One shaft in our clockwork takes the key, winds the spring and drives the first wheel through a ratchet. Positions are from the middle between two plates, key side negative.

- Plates: inner faces at ±9, 0.46 thick, holes 4.5 on the key side and 2.1 on the other.
- Spring: strip 7.94 wide starting at −8.75, its inner coil made for a 4.4 shaft, with a 2.2 square eye at mid width.
- Spring cup: end face at 0.1, with a 5.6 hole.
- Main wheel: 1.55 to 2.31, bore 4.5, runs free.
- Ratchet plate: 0.2 thick, square hole 3.53, begins at 3.01 and turns with the shaft.
- Key: 3 mm square socket, 8 of engagement, stops at −13.5.

Torque is 74 N mm, or 0.3 N m if someone forces the key; a push on the key may reach 20 N. It turns at about 10 rpm. 16,000 a year.

Everything sits on one line with diameters that step both ways, which suits cold heading in C10C steel; turning it would waste a 6.8 bar.

The 3 mm square is the thinnest place that sees the forced key: 300/(0.208 × 3³) = 53 MPa, which is safe. Its end is pointed, so the key finds it through the body's hole. The 4.4 shoulder behind stops the key.

For the spring, a hook 0.5 high is struck up from the shaft and leans 20 degrees toward the pull, so the eye cannot climb off. A collar of 6.8 keeps the wheel away from the cup, with 0.25 of float. The wheel runs on 4.4. Beyond it a 3.5 square carries the ratchet plate, and its end is staked over to 4.6 to hold the plate.

The tail is 3 across and steps to a 2 mm pivot. That step, at 8.75, takes the 20 N push on the far plate.

The model, in OpenSCAD:

```openscad
// Arbor.

$fn = 96;

KEY_X = -13.5;
FLOAT = 0.25;
PLATE_X = 9;
CUP_H = 9.1;
STRIP_W = 7.938;
SPRING_EYE = 2.2;
// clock key square 3; its point finds a key that is 0.6 aside
SQUARE = 3;
SQUARE_L = 8;
SQUARE_D = 3.75;
SQUARE_TIP_D = 1.9;
SQUARE_TIP_L = 1.4;
ARBOR_D = 4.4;
ARBOR_TAIL_D = 3;
ARBOR_PIVOT_D = 2;
COLLAR_D = 6.8;
COLLAR_L = 1.2;
// struck up from the arbor, and undercut toward the pull of the spring's eye
HOOK_D = 1.6;
HOOK_H = 0.5;
HOOK_LEAN = 20;
RATCHET_SQUARE = 3.5;
ARBOR_HEAD_D = 4.6;
ARBOR_HEAD_H = 0.3;
RATCHET_T = 0.2;
RATCHET_LIFT = 0.7;
MAIN_T = 0.76;
PIVOT_L = 1.5;
PIVOT_CHAMFER = 0.3;
SPRING_X = -PLATE_X + FLOAT;
COLLAR_X = -PLATE_X + CUP_H + FLOAT;
MAIN_X = COLLAR_X + COLLAR_L;
RATCHET_X = MAIN_X + MAIN_T + RATCHET_LIFT;
SHAFT_END = PLATE_X - FLOAT;
HOOK_Z = SPRING_X + STRIP_W / 2;
HOOK_Y = (SPRING_EYE - HOOK_D) / 2 - HOOK_H * tan(HOOK_LEAN) / 2;
square_end = RATCHET_X + RATCHET_T;
eps = 0.01;

// A round piece along z, from rows of [diameter, z].
module turned(steps) {
    rotate_extrude()
        polygon([
            [0, steps[0][1]],
            for (s = steps) [s[0] / 2, s[1]],
            [0, steps[len(steps) - 1][1]]
        ]);
}

module arbor_blank() {
    turned([
        [SQUARE_TIP_D, KEY_X - SQUARE_L],
        [SQUARE_D, KEY_X - SQUARE_L + SQUARE_TIP_L],
        [SQUARE_D, KEY_X],
        [ARBOR_D, KEY_X],
        [ARBOR_D, COLLAR_X],
        [COLLAR_D, COLLAR_X],
        [COLLAR_D, MAIN_X],
        [ARBOR_D, MAIN_X],
        [ARBOR_D, square_end],
        [ARBOR_TAIL_D, square_end],
        [ARBOR_TAIL_D, SHAFT_END],
        [ARBOR_PIVOT_D, SHAFT_END],
        [ARBOR_PIVOT_D, SHAFT_END + PIVOT_L - PIVOT_CHAMFER],
        [ARBOR_PIVOT_D - 2 * PIVOT_CHAMFER, SHAFT_END + PIVOT_L]
    ]);
}

// What is filed away around a square, from high down to low.
module around_square(size, low, high) {
    translate([0, 0, high])
        mirror([0, 0, 1])
            linear_extrude(high - low)
                difference() {
                    circle(ARBOR_D);
                    square(size, center = true);
                }
}

module hook() {
    intersection() {
        translate([ARBOR_D / 2, HOOK_Y, HOOK_Z])
            multmatrix([
                [1, 0, 0, 0],
                [tan(HOOK_LEAN), 1, 0, 0],
                [0, 0, 1, 0],
                [0, 0, 0, 1]
            ])
                rotate([0, 90, 0])
                    cylinder(d = HOOK_D, h = 4 * HOOK_H * cos(HOOK_LEAN), center = true);
        translate([0, 0, HOOK_Z])
            cylinder(r = ARBOR_D / 2 + HOOK_H, h = STRIP_W, center = true);
    }
}

// The pit behind the hook that its metal comes from.
module pit() {
    back = HOOK_Y - HOOK_D / 2 - HOOK_H;
    translate([ARBOR_D / 2 - 3 * HOOK_H, -ARBOR_D / 2 - eps, HOOK_Z - HOOK_D / 2])
        cube([3 * HOOK_H + eps, back + ARBOR_D / 2 + eps, HOOK_D]);
}

union() {
    difference() {
        arbor_blank();
        around_square(SQUARE, KEY_X - SQUARE_L - eps, KEY_X);
        around_square(RATCHET_SQUARE, RATCHET_X, square_end + eps);
        pit();
    }
    hook();
    turned([[ARBOR_HEAD_D, square_end], [ARBOR_HEAD_D, square_end + ARBOR_HEAD_H]]);
}
```
